- Purpose: closes the back of a robot's cabinet. Technicians remove it to reach cables and the doors' emergency releases; guests must not.
- Datum: x from the middle, z from the floor, y backward from the rear faces of the frame's flanges.
- Flanges at y 0, with M4 threads at x ±50, z 318, 649 and 900.
- Side covers end at x ±104.5, with their outer faces at y 32.
- Collar below, top at z 264; cap above, lower edge at z 934.
- Cables run upward within x ±35, out to y 13.
- A hand may push with 100 N at mid-height.
- Each robot has one: 3000 a year.

The panel has to bridge 32 mm between flanges and outer skin, and stay stiff over 208 by 669 mm. I mould it in 3 mm ABS and sink its middle by 10 mm, with sloping sides. The dish stiffens the sheet without ribs, and its inner face still stands 6 mm clear of the cables.

Six wells lead from the dish down to the flanges. Each ends in a 3 mm floor with a 5 mm hole, so the screws clamp plastic directly on metal and the wells double as props against a push. They are 9 mm wide at the bottom, enough for an M4 button head, which lies 19 mm deep where only a key reaches it.

Dish, wells and holes all face the same way, so a plain two-part mould forms them without slides. The wells have 1° of draft. Gaps of 0.5 mm all round let the panel come straight off.

The model, in build123d:

```python
"""Rear panel. Here y runs from the robot's middle, so the flanges' rear faces, the brief's y 0, lie at y = 213."""

import functools
import math
from build123d import *

WIDTH = 420
DEPTH = 490
HEIGHT = 1000
SIDE, END = WIDTH / 2, DEPTH / 2
WALL = 3
SEAM = 0.5
DRAFT = 1
SLOPE = math.tan(math.radians(DRAFT))
BOTH = (1, -1)
COLLAR_Z0 = 234
COLLAR_Z1 = 264
DOOR_GAP = 2
UPPER_DOOR_Z = 568
PANEL_X, RECESS_X, RECESS_Z, RECESS_DEPTH = 104, 98, (272, 920), 10
CAP_SIDE_Z = 934
CAP_FRONT_Z = 955
KERB_H = 8
UPPER_DOOR_TOP, UPPER_TRAVEL = CAP_FRONT_Z - DOOR_GAP, COLLAR_Z1 + DOOR_GAP - UPPER_DOOR_Z
LOWER_FLOOR = 312
SILL_Z = UPPER_DOOR_TOP + UPPER_TRAVEL
UPPER_FLOOR = SILL_Z - KERB_H
PANEL_SCREW_X = 50
SHELF_DROP = 6
SHELF_REAR_Y = 213
FLANGE_HOLE = 12
SHELF_Z = (LOWER_FLOOR - SHELF_DROP, UPPER_FLOOR - SHELF_DROP)
TOP_REAR_SCREW_Z = 900
CLEAR = {3: 3.4, 4: 4.5, 5: 5.5, 6: 6.6, 8: 9}  # ISO 273 medium
BACK = (0, 1, 0)
HANGING = (Align.CENTER, Align.CENTER, Align.MAX)
CUT = Mode.SUBTRACT


def seat(point, out, x_dir=None):
    """A place on a face, with z pointing out of it."""
    return Plane(origin=point, x_dir=x_dir, z_dir=out).location


def lifted(places, by):
    return [place * Pos(0, 0, by) for place in places]


def behind(places, by):
    """The same holes, seen from the far face of the work."""
    return [place * Pos(0, 0, -by) * Rot(180, 0, 0) for place in places]


PANEL_SCREWS = [seat((s * PANEL_SCREW_X, SHELF_REAR_Y + WALL, z), BACK) for z in (*[z + FLANGE_HOLE for z in SHELF_Z], TOP_REAR_SCREW_Z) for s in BOTH]


def outline(corners, plane=Plane.XY):
    """A sketch through corners (u, v), or (u, v, radius) where one is rounded."""
    area = sum(a[0] * b[1] - b[0] * a[1] for a, b in zip(corners, [*corners[1:], corners[0]]))
    with BuildSketch(plane) as sketch:
        Polygon(*[c[:2] for c in (corners if area > 0 else corners[::-1])], align=None)
        for u, v, radius in [c for c in corners if len(c) > 2 and c[2] > 0]:
            fillet(sketch.vertices().sort_by_distance((u, v, 0))[0], radius)
    return sketch.sketch


def oblong(u0, u1, v0, v1, radius=0):
    return [(u0, v0, radius), (u1, v0, radius), (u1, v1, radius), (u0, v1, radius)]


def at_y(y):
    return Plane.XZ.offset(-y)


def block(xs, ys, zs, mode=Mode.ADD):
    with Locations((sum(xs) / 2, sum(ys) / 2, sum(zs) / 2)):
        Box(abs(xs[1] - xs[0]), abs(ys[1] - ys[0]), abs(zs[1] - zs[0]), mode=mode)


def drill(places, d, depth, above=0):
    with Locations(*lifted(places, above)):
        Cylinder(d / 2, depth + above, align=HANGING, mode=CUT)


def taper(places, d, depth, grow, mode=Mode.ADD):
    """A drafted round, d across at each place, whose radius grows by so much a mm of depth."""
    with Locations(*places):
        Cone(d / 2 + grow * depth, d / 2, depth, align=HANGING, mode=mode)


@functools.cache
def rear_panel_body(inset):
    with BuildPart() as body:
        block((-SIDE, SIDE), (SHELF_REAR_Y - 60, END - inset), (COLLAR_Z0 - 40, HEIGHT))
        loft([outline(oblong(-RECESS_X - d, RECESS_X + d, RECESS_Z[0] - d, RECESS_Z[1] + d, 16 + d), at_y(y)) for y, d in ((END - inset, 0.6 * inset), (END - inset - RECESS_DEPTH, 0.6 * inset - 6))], mode=CUT)
        taper(behind(PANEL_SCREWS, inset), 9 + 1.6 * inset, 26, SLOPE, CUT)  # wells for the service screws
    return body.part


with BuildPart() as panel:
    add(rear_panel_body(0))
    add(rear_panel_body(WALL), mode=CUT)
    block((-PANEL_X, PANEL_X), (0, DEPTH), (COLLAR_Z1 + SEAM, CAP_SIDE_Z - SEAM), Mode.INTERSECT)
    drill(PANEL_SCREWS, CLEAR[4] + 0.5, WALL)

result = panel.part
```
